- A child turns this trim rudder by hand to cure a toy submarine that pulls to one side. It must then stay as set.
- Datum: centre of the post's lower face, with the pivot vertical.
- Post: bore 3.6 mm, running 7.5 mm up, then opening to 4.2 mm.
- The post's foot has a notch 1.7 mm high, which allows a tab 1.1 mm thick to swing 35 degrees each way; its side ears reach 4.4 mm from the pivot.
- The boat stands on a table on its keel and this piece, 9.5 mm below the datum.
- The stern ends 15 mm behind the pivot.
- Water flows past at up to 0.3 m/s.
- It goes in and comes out without tools.
- 100,000 a year, in fresh water.

Friction has to hold the setting, but the water asks for little. At 0.3 m/s it presses with 45 Pa on about 104 mm², which is 5 mN, or under 0.02 N mm about the pivot.

The pin is split into two legs by a 1 mm slit. The legs are flattened to 2.6 mm, so a band 3.8 mm across touches the 3.6 mm bore at the flats' corners and springs each leg inward by 0.14 mm. I estimate 4 N per leg. The corners bear at 46 degrees to that force, with 5.8 N per leg in all, and at a friction of 0.3 to 0.5 it takes 6 to 10 N mm to turn it: easy for fingers and far above the water's moment. A bead 4.1 mm across is to snap out above the bore and let go on a firm pull. Its corners need 0.34 mm per leg, which moves the tips by 0.45 mm, and they meet at 0.50 mm. A 4.2 mm bead wouldn't pass: it would need 0.40 mm per leg and move the tips by 0.53 mm. Once through, the band still holds the legs in by 0.25 mm at the bead, so 0.09 mm per leg is left to catch.

The blade is 1.1 mm thick and runs from 2.3 mm ahead of the pivot to 9.3 mm behind. A tab of the same thickness rises into the notch as the stop. The whole piece is one ABS injection moulding, parted in the blade's middle plane.

The part in build123d (millimetres):

```python
"""Rudder. About its pivot; z = 0 is the lower end of the post."""

from build123d import *

SKEG_Z = -10
RUDDER_FORE = 2.3
RUDDER_AFT = 9.3
RUDDER_T = 1.1
RUDDER_R = 2
POST_BORE = 3.6
POST_GRIP = 7.5
STOP_H = 1.5
STOP_R = 4.4
PIN_PLAY, PIN_SLIT, PIN_BEAD, PIN_FLATS, PIN_ROOT = 0.15, 1, 0.25, 2.6, 1.8  # PIN_ROOT: where the split pin's legs begin
PIN_TIGHT, PIN_BAND = 0.2, (4, 4.6)  # the band on the legs springs each with about 4 N; the rudder turns at 6 to 10 N mm
KEEL_Z = -19.5
FAR = 60
BOTH = (1, -1)


def block(x=(-FAR, 3 * FAR), y=(-FAR, FAR), z=(-FAR, FAR)):
    """A box between limits."""
    (x0, x1), (y0, y1), (z0, z1) = sorted(x), sorted(y), sorted(z)
    return Solid.make_box(x1 - x0, y1 - y0, z1 - z0, Plane((x0, y0, z0)))


def about(middle, width):
    return middle - width / 2, middle + width / 2


def turned(outline, axis="Z", at=(0, 0, 0)):
    """A solid of revolution from corners (radius, position along the axis), closed along the axis."""
    corners = [(0, outline[0][1]), *outline, (0, outline[-1][1])]
    with BuildPart() as solid:
        with BuildSketch(Plane.XZ if axis == "Z" else Plane.XY):
            with BuildLine():
                Polyline([p if axis == "Z" else p[::-1] for p in corners], close=True)
            make_face()
        revolve(axis=Axis.Z if axis == "Z" else Axis.X)
    return solid.part.moved(Pos(*at))


depth, top = KEEL_Z - SKEG_Z, POST_GRIP + 0.1
r, band = (POST_BORE - PIN_PLAY) / 2, (POST_BORE + PIN_TIGHT) / 2
with BuildPart() as rudder:
    with BuildSketch(Plane.XZ) as blade:
        Polygon((-RUDDER_FORE, depth), (RUDDER_AFT, depth), (RUDDER_AFT, -0.2), (STOP_R, -0.2), (STOP_R, STOP_H), (0, STOP_H), (0, -1.6), (-RUDDER_FORE, -1.6), align=None)
        fillet(blade.vertices().group_by(Axis.Y)[0].sort_by(Axis.X)[-1], RUDDER_R)
    extrude(amount=RUDDER_T / 2, both=True)
    # collar, split pin, tight band and bead; the flats let the legs spring in
    low, high = [PIN_ROOT + z for z in PIN_BAND]
    add(turned([(RUDDER_T / 2 - 0.1, -1.4), (r + 0.4, -0.5), (r + 0.4, 0), (r, 0), (r, low - 0.6), (band, low), (band, high), (r, high + 0.4), (r, top),
                (POST_BORE / 2 + PIN_BEAD, top + PIN_BEAD), (POST_BORE / 2 + PIN_BEAD, top + 0.6), (r - 0.2, top + 1.6)]))
    legs = (PIN_ROOT, FAR)
    add([block(x=about(0, PIN_SLIT), z=legs), *[block(y=(side * PIN_FLATS / 2, side * FAR), z=legs) for side in BOTH]], mode=Mode.SUBTRACT)

result = rudder.part
```
